- Seats the free-side bearing of a tilting camera drum in a printed nylon arm.
- Datum: x outward along the tilt axis. The bearing, 15 x 24 x 5 mm, lies from x 36 to 41.
- The arm's inner face is at x 34, and the drum turns at x 33. The arm can have a round pocket of up to 32 mm, as deep as x 45.
- A 15 mm pivot passes through the bearing to x 42 and must turn freely.
- Load: 12 N across the axis, and light pushes outward at assembly.
- Outdoors at sea, hot in the sun; 12 a year.

The load is tiny, but the bearing must stay true, and a printed pocket is neither round enough nor steady in the sun. A thin metal ring between bearing and nylon solves both. I turn it from 6061-T6 and anodise it.

The seat is 24.03 mm, so the bearing slips in with a film of glue and is not squeezed. It is 5.5 mm deep, which puts the ring's mouth at x 35.5, inside the arm's face and clear of the drum. Behind the seat a shoulder 2 mm thick stops the bearing. Its 21.5 mm bore touches only the outer ring and leaves the pivot's end free.

The outside is 28 mm, which leaves a 2 mm wall and a small pocket in the arm. A 0.4 mm chamfer at the mouth guides the bearing in. Outside, seat and shoulder are cut in one chucking, so they share one axis; only the back is faced afterwards.

CAD program (FreeCAD, mm):

```python
"""Bearing housing. Its mouth is at z = 0; bearing 6802 is bonded in its seat."""

import FreeCAD as App
import Part
from FreeCAD import Vector

BEARING_D = 24
HOUSING_D, HOUSING_L, HOUSING_SEAT, HOUSING_SHOULDER, HOUSING_PLAY = 28, 7.5, 5.5, 21.5, 0.03


def post(d, x, y, z0, z1):
    return Part.makeCylinder(d / 2, z1 - z0, Vector(x, y, z0))


housing = post(HOUSING_D, 0, 0, 0, HOUSING_L)
housing = housing.cut(post(BEARING_D + HOUSING_PLAY, 0, 0, 0, HOUSING_SEAT))
housing = housing.cut(post(HOUSING_SHOULDER, 0, 0, 0, HOUSING_L))
housing = housing.makeChamfer(0.4, [e for e in housing.Edges if abs(e.CenterOfMass.z) < 0.01])

result = housing
Part.show(result)
```
